I need the sheet for a servo motor's stator: 400 stacks a year, each 25 mm long, 20,000 sheets in all. The rotor is 80.6 mm outside, has twenty poles and turns at 2,000 r/min. The stator has eighteen coils, one round each tooth, of 53 turns of 0.9 mm wire, over slot paper 0.25 thick. The stack is shrunk into an aluminium housing bored to 122.9. The housing grows more than the stack when warm, so a 3 mm pin, half in each and centred on a 123 circle, must take the torque, 18.5 N m at peak. There is money for one hard tool.

Ten pole pairs at 2,000 r/min make 333 Hz, so the iron has to be thin and low in loss. M400-50A in 0.5 mm does it, with fifty sheets to a stack. That number pays for the press tool. Slots and notch are stamped first, then bore and rim together, so the two stay concentric.

The bore is 82, for an air gap of 0.7. The eighteen teeth have parallel sides, 7 wide, so each carries the same flux density along its length. Between them a slot has about 147 mm², and two coil sides, 106 wires, fill 67 mm² of it. The mouths are 2.5 wide, enough for the wire to pass. Corners of 1 mm spare the paper.

The rim is 123, a shrink of 0.1 in the housing. Its notch for the pin is 3.1 wide and lies behind a tooth, where the yoke can best spare the iron. If the shrink fit let go, the pin would carry 18.5 / 0.0615 = 300 N.

The part in build123d (millimetres):

```python
"""Stator lamination."""

import math
from build123d import *

SLOTS = 18
STATOR_D = 123
STATOR_BORE = 82
SHEET = 0.5
TOOTH_W, SLOT_MOUTH, SHOE_R, SLOT_R0, SLOT_R1, SLOT_CORNER = 7, 2.5, 42, 43, 57, 1
STATOR_PIN_ANGLE = 310
STATOR_NOTCH = 3.1


def polar(r, angle):
    return r * math.cos(math.radians(angle)), r * math.sin(math.radians(angle))


def on_circle(pcd, angles):
    return [polar(pcd / 2, a) for a in angles]


def annulus(bore, outside, z=0):
    with BuildSketch(Plane.XY.offset(z)) as sketch:
        Circle(outside / 2)
        Circle(bore / 2, mode=Mode.SUBTRACT)
    return sketch.sketch


def circles(d, pcd, angles, z):
    with BuildSketch(Plane.XY.offset(z)) as sketch:
        with Locations(*on_circle(pcd, angles)):
            Circle(d / 2)
    return sketch.sketch


def holes(d, pcd, angles, z0, z1):
    """A pattern of axial holes in the piece that is being built."""
    extrude(circles(d, pcd, angles, z0), z1 - z0, mode=Mode.SUBTRACT)


def stator_slot():
    """One slot between two parallel teeth, from inside the bore outward."""
    c, s = polar(1, 180 / SLOTS)
    side = [(STATOR_BORE / 2 - 1, SLOT_MOUTH / 2), (SHOE_R, SLOT_MOUTH / 2),
            *[(r, (r * s - TOOTH_W / 2) / c) for r in (SLOT_R0, SLOT_R1)]]
    return [(x, -y) for x, y in side] + side[::-1]


def slot_sketch():
    with BuildSketch() as slot:
        Polygon(*stator_slot(), align=None)
        fillet([v for v in slot.vertices() if v.X > SHOE_R + 0.1], SLOT_CORNER)
    return slot.sketch


def slotted_ring(bore, outside, z=0):
    slot = slot_sketch()
    with BuildSketch(Plane.XY.offset(z)) as sketch:
        add(annulus(bore, outside))
        with PolarLocations(0, SLOTS):
            add(slot, mode=Mode.SUBTRACT)
    return sketch.sketch


with BuildPart() as sheet:
    extrude(slotted_ring(STATOR_BORE, STATOR_D), SHEET)
    holes(STATOR_NOTCH, STATOR_D, [STATOR_PIN_ANGLE], 0, SHEET)

result = sheet.part
```
